A tall exhaust silencer with a thin stainless shell is steadied partway up by a flat steel stay. The stay's edge must not bear on the shell itself, so this part goes between them.

Datum: the silencer's axis, at the stay's mid-thickness.
- Shell: 82.55 mm outside diameter, 1.6 mm wall, plain; the part is passed over its open end and then fixed.
- Stay: steel plate, 7.94 mm thick, square to the axis. Its end will be hollowed to suit this part, and is joined to it.
- Side load: 100 N when the machine is carried over rough ground.
- Room: 100 mm across, 30 mm above and below the datum.
- Warm, shaking, outdoors.
- Forty a year.

A short ring of stock tube fits the job once it is bored: S235, 88.9 mm outside with a 4 mm wall, opened from 80.9 to 82.9 mm, which leaves a 3 mm wall. That bore slides over the shell with under 0.2 mm of gap all round, close enough to weld. Tube bought with a 3 mm wall has this bore only in name: the usual 1% on its outside diameter is 0.9 mm either way, against 0.35 mm of play, and a welded tube has a seam bead inside as well.

The stay is welded to this ring and not to the shell. At 3 mm the ring is nearly twice the shell's thickness, so the heavy plate's weld does not burn through, and the 100 N from the stay's narrow edge reaches the thin shell over a longer height.

I saw it 47 mm long. With the stay at the middle there are 19.5 mm free above and below, enough to weld the plate on both sides and to keep the ring's own welds to the shell, at its ends, well apart from them. The bore is the only machining.

The part in OpenSCAD (millimetres):

```openscad
// Stack band. Z runs up the silencer's axis from the ring's lower end; the stay's mid-thickness is at z = 23.5.

$fn = 180;

STACK_CAP_L = 47;
STACK_BAND_D = 88.9;
STACK_BAND_WALL = 3;

eps = 0.01;

// The section of a tube.
module profile(d, wall) {
    difference() {
        circle(d = d);
        circle(d = d - 2 * wall);
    }
}

linear_extrude(height = STACK_CAP_L)
    profile(STACK_BAND_D, STACK_BAND_WALL);
```
